Please design the retainer that stops a spring from sliding off the tail of a glass stopcock key.

The tail is 11.4 mm in diameter and has a groove with a neck of 8.4 mm. Take the groove's lower flank as the datum: the neck reaches 1.6 mm above it, then slopes out to the tail, and its lower corner has a 0.5 mm radius. The spring comes down from above and ends in a ring of 12.1 mm inside and 14.3 mm outside. It presses with 6 N, which the retainer passes to the flank.

It goes on and off sideways, by hand and without tools, many times over, at no more than about 15 N. It must stay on while the key turns round and round. Keep it within 16 mm of the key's axis. It is washed in solvents and autoclaved at 121 °C. We need 600 a year.

Repeated snapping on and off asks for spring wire, and the autoclave for stainless: 1.2 mm wire in 301, bent in one plane, stress-relieved and tumbled. The wire fits the neck's 1.6 mm height, and its own 0.6 mm radius clears the corner.

The form is a hairpin. Two bows follow the 8.4 mm neck. Past them the legs close to a throat of 7.5 mm, so each must spread 0.43 mm to pass, and that keeps the clip on. The legs then flare to a 9.5 mm gap, which guides it onto the neck. The round eye at the back is what the finger pulls.

The bows alone would be too small to carry the spring, but the legs and the waist before the eye cross under its ring at four places. The tightest bends have an inside radius of 1.8 mm, 1.5 times the wire. The clip is 25 mm long and stays within 14 mm of the axis. Its pull-off force is to be tested.

The model, in OpenSCAD:

```openscad
// Clip. The origin is on the key's axis at the middle of the wire, 0.6 above the groove's lower flank; Z points up.

$fn = 96;

GROOVE_D = 8.4;
CLIP_WIRE = 1.2;
EYE_R = 2.8;
BEND_R = 2.4;
BOW_R = (GROOVE_D + CLIP_WIRE) / 2;
// degrees of bow before and after its crown; the throat is kept shallow, 0.4 a leg, to spare the wire
WAIST = 54;
THROAT = 20;
EYE_NECK = 19; // degrees by which the eye closes toward the waist
LEG_L = 9.5;
LEG_FLARE = 6;

// Steps of the wire: [length] or [radius, degrees to the left].
waist = (BOW_R + BEND_R) * cos(WAIST) - BEND_R * cos(EYE_NECK);
neck = (EYE_R * cos(EYE_NECK) - waist) / sin(EYE_NECK);
half = [
    [LEG_L],
    [BEND_R, -THROAT - LEG_FLARE],
    [BOW_R, THROAT + WAIST],
    [BEND_R, -WAIST - EYE_NECK],
    [neck],
    [EYE_R, 90 + EYE_NECK]
];
steps = concat(half, [for (i = [len(half) - 1 : -1 : 0]) half[i]]);

tip = (BOW_R + BEND_R) * [sin(THROAT), cos(THROAT)]
    + BEND_R * [sin(LEG_FLARE), -cos(LEG_FLARE)]
    + LEG_L * [cos(LEG_FLARE), sin(LEG_FLARE)];
heading = 180 + LEG_FLARE;

function left(way) = [-sin(way), cos(way)];

// A pose is [point, heading]; this one lies a fraction t along a step.
function move(pose, step, t = 1) =
    let (at = pose[0], way = pose[1])
    len(step) == 1
        ? [at + t * step[0] * [cos(way), sin(way)], way]
        : let (end = way + t * step[1])
          [at + sign(step[1]) * step[0] * (left(way) - left(end)), end];

function pieces(step) = len(step) == 1 ? 1 : ceil(abs(step[1]) * $fn / 360);

// All poses along the wire, from tip to tip.
function trace(pose, steps, i = 0) =
    i == len(steps)
        ? [pose]
        : let (n = pieces(steps[i]))
          concat(
              [for (k = [0 : n - 1]) move(pose, steps[i], k / n)],
              trace(move(pose, steps[i]), steps, i + 1)
          );

// Round wire of diameter d along a flat path of poses.
module wire(path, d) {
    n = $fn;
    last = len(path) - 1;
    points = [
        for (pose = path, j = [0 : n - 1])
            let (a = 360 * j / n, p = pose[0] + d / 2 * cos(a) * left(pose[1]))
            [p[0], p[1], d / 2 * sin(a)]
    ];
    sides = [
        for (i = [0 : last - 1], j = [0 : n - 1])
            let (k = (j + 1) % n)
            [i * n + j, (i + 1) * n + j, (i + 1) * n + k, i * n + k]
    ];
    ends = [
        [for (j = [0 : n - 1]) j],
        [for (j = [n - 1 : -1 : 0]) last * n + j]
    ];
    polyhedron(points = points, faces = concat(sides, ends), convexity = 6);
}

wire(trace([tip, heading], steps), CLIP_WIRE);
```
